When a manual tool clamp is released, this part knocks the HSK-C50 holder out of its taper, and while cutting it passes coolant at 50 bar into the holder, whose floor lies 10 mm ahead of the tool face. Measured rearwards from the tool face, the clamp body guides it in bores of 22 mm (-9 to -2 mm) and 10 mm (-2 to 2 mm), delivers coolant at -2 mm through two holes 8 mm either side of the axis, at right angles to the jaws' travel, and has a window from 2 to 16.5 mm, in which two jaws with 45° bevels on their front inner corners stand 5 mm apart and each close by 1 mm more to drive the ejection. A 6 mm clamp screw crosses the axis at 7.5 mm, and its collar and snap ring, 3.7 mm apart, need something between them to keep the screw central; 300 a year.

It lives in coolant and is rubbed by the jaws, so I turn it from 420 stainless steel, cut the flats and eye, and harden it.

The 21.96 mm piston ends 0.2 mm short of the holder's floor. Two 45° ramps turn each jaw's last 1 mm inwards into 1 mm forwards, so the holder moves 0.8 mm. Behind the ramps the stem becomes a 3 mm blade, on which the jaws stop. It also stands between the screw's collar and snap ring with 0.35 mm of play each side, so both jaws can pull alike. The eye round the screw is 6.1 mm wide but 7.2 mm long, enough for the 1 mm stroke.

Coolant enters by two slanted 2 mm holes and leaves through a 7 mm bore. O-rings seal piston and stem. A third, in a 1.05 mm deep groove in the front face, stands 0.45 mm proud and so bridges the 0.2 mm gap to the holder.

The part in OpenSCAD (millimetres):

```openscad
// Ejector.

$fn = 96;

SLIP = 0.04;
KEY_AT = 7.5;
PISTON_D = 22;
EJECTOR_FRONT = -9.8;
PISTON_FLOOR = -2;
STEM_D = 10;
BLADE_T = 3;
WINDOW_FROM = 2;
WINDOW_TO = 16.5;
RAMP_RISE = 1.9;
EJECT = 1;
EJECTOR_END = 14;
eps = 0.01;

piston_r = (PISTON_D - SLIP) / 2;
stem_r = (STEM_D - SLIP) / 2;
EJECTOR_OUT = [
    [0, EJECTOR_FRONT],
    [piston_r - 0.2, EJECTOR_FRONT], [piston_r, EJECTOR_FRONT + 0.2],
    [piston_r, PISTON_FLOOR - 0.3], [piston_r - 0.3, PISTON_FLOOR],
    [stem_r, PISTON_FLOOR],
    [stem_r, EJECTOR_END - 0.5], [stem_r - 0.5, EJECTOR_END],
    [0, EJECTOR_END]
];
NOSE_SEAL = [16, 20, 1.05];  // inner, outer, depth; its ring, and the rim round it, meet the holder's floor (10 ahead of the face) outside the M16 of form A
EJECTOR_SEALS = [  // two diameters, its middle and its width
    [PISTON_D, PISTON_D - 1.6, -3.7, 1.4],
    [STEM_D, STEM_D - 1.7, 0.3, 1.4]
];
EYE_AT = KEY_AT + EJECT / 2;
EYE_L = 7.2;
EYE_W = 6.1;
RAMP_CUT = [
    [STEM_D / 2 + 1, WINDOW_FROM - 1], [STEM_D / 2 + 1, WINDOW_TO], [BLADE_T / 2, WINDOW_TO],
    [BLADE_T / 2, WINDOW_FROM + RAMP_RISE], [STEM_D / 2 - RAMP_RISE, WINDOW_FROM + RAMP_RISE]
];

// Revolves the half section, and cuts its grooves.
module turned(outside, grooves = []) {
    rotate_extrude()
        difference() {
            polygon(outside);
            for (g = grooves)
                translate([g[1] / 2, g[2] - g[3] / 2])
                    square([(g[0] - g[1]) / 2, g[3]]);
        }
}

// Groove in a face that looks forwards.
module face_groove(inner, outer, depth) {
    translate([0, 0, -eps])
        linear_extrude(depth + eps)
            difference() {
                circle(d = outer);
                circle(d = inner);
            }
}

// Hole along +z with its drill point.
module drill(d, depth, point = 140) {
    rotate_extrude()
        polygon([[0, -eps], [d / 2, -eps], [d / 2, depth], [0, depth + d / 2 / tan(point / 2)]]);
}

difference() {
    turned(EJECTOR_OUT, EJECTOR_SEALS);

    // blade with a 45 degree ramp for each jaw
    rotate([90, 0, 0])
        linear_extrude(2 * STEM_D, center = true)
            for (side = [0, 1])
                mirror([side, 0])
                    polygon(RAMP_CUT);

    // eye round the clamp screw
    rotate([90, 0, 90])
        linear_extrude(2 * STEM_D, center = true)
            hull()
                for (side = [1, -1])
                    translate([0, EYE_AT + side * (EYE_L - EYE_W) / 2])
                        circle(d = EYE_W);

    translate([0, 0, EJECTOR_FRONT]) {
        face_groove(NOSE_SEAL[0], NOSE_SEAL[1], NOSE_SEAL[2]);

        // coolant outlet
        drill(7, 5.5);

        // slanted coolant holes
        for (side = [1, -1])
            rotate([side * 45, 0, 0])
                drill(2, 12, point = 118);
    }
}
```
